The rear root of a toy bird's two film wings needs an anchor on top of its tail fin. The fin is soft 2 mm foam sheet with a level shelf, 6.5 mm long, that ends at a step behind. Heights are from that shelf. The body's back lies about 3 mm below it. The lower film must rest 1.6 mm above it, with the upper film and two tapes on top, all with openings 1.3 mm wide, centred 2.5 mm ahead of the step. A cap with a 1.25 mm bore, 2 mm deep, is then glued over them. Allow for a 1 N pull in any direction, seven times the bird's weight, repeated at every wingbeat. Make 200,000 a year.

Foam can't hold a thin peg, so the load has to spread over it. I put the peg on a saddle that straddles the fin: 5 mm long, with 0.7 mm walls reaching 2.3 mm down each side, which gives about 12 mm² of close-fitting glued flank above the flared mouth and stops short of the body. It backs against the fin's step, which sets its place. The slot is 2.05 mm wide, and its mouth flares to 2.65 so that the soft sheet finds its way in.

A 2 mm collar carries the films at their height and gives the cap something to clamp against. Above it the peg is 1.2 mm thick and 2.1 long, with a chamfered tip to thread the films. At 1 N on its very end the stress is 2.1/0.17, about 12 MPa, fine for PA6. The piece is moulded, parted at the saddle's seat.

The model, in build123d:

```python
"""Rear peg. A saddle on the fin's shelf, whose peg holds the rear of both wing roots.

X runs along the fin and Z up; Z = 0 lies 0.5 mm above the shelf.
"""

from build123d import *

DRAFT = 0.6
LEAD_IN = 0.3
PEG_D = 1.2
PEG_TOP = 3.2
COLLAR_D = 2.0  # the cap clamps both films on the collar
SADDLE_LENGTH, SADDLE_WALL, SADDLE_DEPTH = 5, 0.7, 2.3
SPAR_D = 1.0
SPAR_RISE = 1.6
GLUE_GAP = 0.05
FILM = 0.015
SHEET = 2
SHEET_SLOT = SHEET + GLUE_GAP  # the saddle's slot, with room for the glue
FIN_SHELF_Z = -0.5
STANDING = (Align.CENTER, Align.CENTER, Align.MIN)


def post(at, diameter, root, end):
    """A drafted round boss along Z, from its root to its end."""
    with BuildPart(mode=Mode.PRIVATE) as boss:
        with BuildSketch(Plane.XY.offset(root)), Locations(at):
            Circle(diameter / 2)
        extrude(amount=end - root, taper=DRAFT)
    return boss.part


def fork_mouth(mouth, way, height):
    """The lead-in of a fork that takes the foam sheet between its X faces: it opens at the level mouth, toward way along Z."""
    throat = mouth - way * 4 * LEAD_IN
    with BuildPart(mode=Mode.PRIVATE) as wedge:
        with BuildSketch(Plane.XZ):
            Polygon((SHEET / 2, throat), (SHEET_SLOT / 2 + LEAD_IN, mouth), (-SHEET_SLOT / 2 - LEAD_IN, mouth), (-SHEET / 2, throat), align=None)
        extrude(amount=height, both=True)
    return wedge.part


LOWER_FILM = SPAR_RISE - (SPAR_D + FILM) / 2
COLLAR_TOP = LOWER_FILM - FILM / 2


def wing_peg(root):
    """A peg along Z, on a collar that rises from root."""
    with BuildPart(mode=Mode.PRIVATE) as peg:
        add(post((0, 0), COLLAR_D, root, COLLAR_TOP))
        with Locations((0, 0, COLLAR_TOP)):
            Cylinder(PEG_D / 2, PEG_TOP - COLLAR_TOP, align=STANDING)
        chamfer(peg.edges().sort_by(Axis.Z)[-1], LEAD_IN)
    return peg.part


with BuildPart() as peg:
    with Locations((0, 0, FIN_SHELF_Z - SADDLE_DEPTH)):
        Box(SADDLE_LENGTH, SHEET_SLOT + 2 * SADDLE_WALL, SADDLE_DEPTH + SADDLE_WALL, align=STANDING)
        Box(SADDLE_LENGTH, SHEET_SLOT, SADDLE_DEPTH, align=STANDING, mode=Mode.SUBTRACT)
    fillet(peg.edges().filter_by(Axis.X).group_by(Axis.Z)[-1], 0.6)
    add(Rot(0, 0, 90) * fork_mouth(FIN_SHELF_Z - SADDLE_DEPTH, -1, SADDLE_LENGTH), mode=Mode.SUBTRACT)
    add(wing_peg(FIN_SHELF_Z + SADDLE_WALL))

result = peg.part
```
